Each robot arm must carry its type, serial number, payload, mass and supply data where an inspector can read them for the arm's whole life.

- Place: the painted aluminium tube of the upper arm, 90 mm outside diameter. From the shoulder-end joint face, the tube is bare between 26 and 269 mm.
- All the text is to be readable from one side, without walking round the arm.
- The tube may not be drilled, since it is part of the sealed housing.
- No edge may lift or catch a sleeve; people work beside the arm.
- Wiped with workshop cleaners; 0 to 45 °C, dust and splashes.
- 1,000 a year, each with its own number.

The text has to last through years of wiping, so I choose a metal plate, laser cut from half-hard 1050 aluminium. It is 65 mm round the tube and 90 mm along it. That wraps 82° of the circumference, which one look from the front takes in, and fits easily in the 243 mm of bare tube.

The plate is rolled to the tube's 45 mm radius. Left flat, its edges would stand 10.5 mm off the paint, and an adhesive would have to hold them down for good. Rolled, it rests without spring on an adhesive film, and the tube needs no holes.

At 0.8 mm the sheet is stiff enough to be tumbled after rolling, which takes the sharpness off the cut edges where a sleeve might brush them.

The four corners are cut to a 5 mm radius. Tumbling dulls a square corner by only a few tenths of a millimetre, so it could still catch a sleeve and begin to lift.

The text, with each arm's own number, is laser engraved 0.1 mm deep in the outer face while the sheet is flat, so that neither tumbling nor wiping takes it off. Printed text would wear away under the cleaners, however lasting the metal.

The model, in build123d:

```python
"""Rating plate. z runs along the tube's axis; z = 0 is the plate's end nearer the shoulder, 47 mm from the shoulder-end joint face.
The text, engraved 0.1 mm deep in the outer face, isn't drawn."""

from math import degrees, dist
from build123d import *

ARM_R = 45
LABEL_WIDTH = 65
LABEL_HEIGHT = 90
LABEL_SHEET = 0.8  # stiff enough to be tumbled
LABEL_CORNER = 5  # a square corner could catch a sleeve
LABEL_ANGLE = degrees(LABEL_WIDTH / (ARM_R + LABEL_SHEET / 2))


def chamfered(points):
    """The corners of an outline; a third number breaks that corner by so much."""
    out = []
    for k, (r, z, *size) in enumerate(points):
        if not size:
            out.append((r, z))
            continue
        for other in (points[k - 1], points[(k + 1) % len(points)]):
            share = size[0] / dist((r, z), other[:2])
            out.append((r + (other[0] - r) * share, z + (other[1] - z) * share))
    return out


def half_section(points, rounds=(), plane=Plane.XZ):
    """A sketch of (radius, z) corners to revolve; rounds pairs a corner's number with its radius."""
    with BuildSketch(plane) as section:
        with BuildLine():
            Polyline(*chamfered(points), close=True)
        make_face()
        for corner, radius in rounds:
            fillet(section.vertices().sort_by_distance((*points[corner][:2], 0))[0], radius)
    return section.sketch


def band(inner, outer, start, end):
    return half_section([(inner, start), (outer, start), (outer, end), (inner, end)])


with BuildPart() as part:
    revolve(band(ARM_R, ARM_R + LABEL_SHEET, 0, LABEL_HEIGHT).rotate(Axis.Z, -LABEL_ANGLE / 2), revolution_arc=LABEL_ANGLE)
    fillet(part.edges().filter_by(GeomType.LINE).group_by(SortBy.LENGTH)[0], LABEL_CORNER)

result = part.part
```
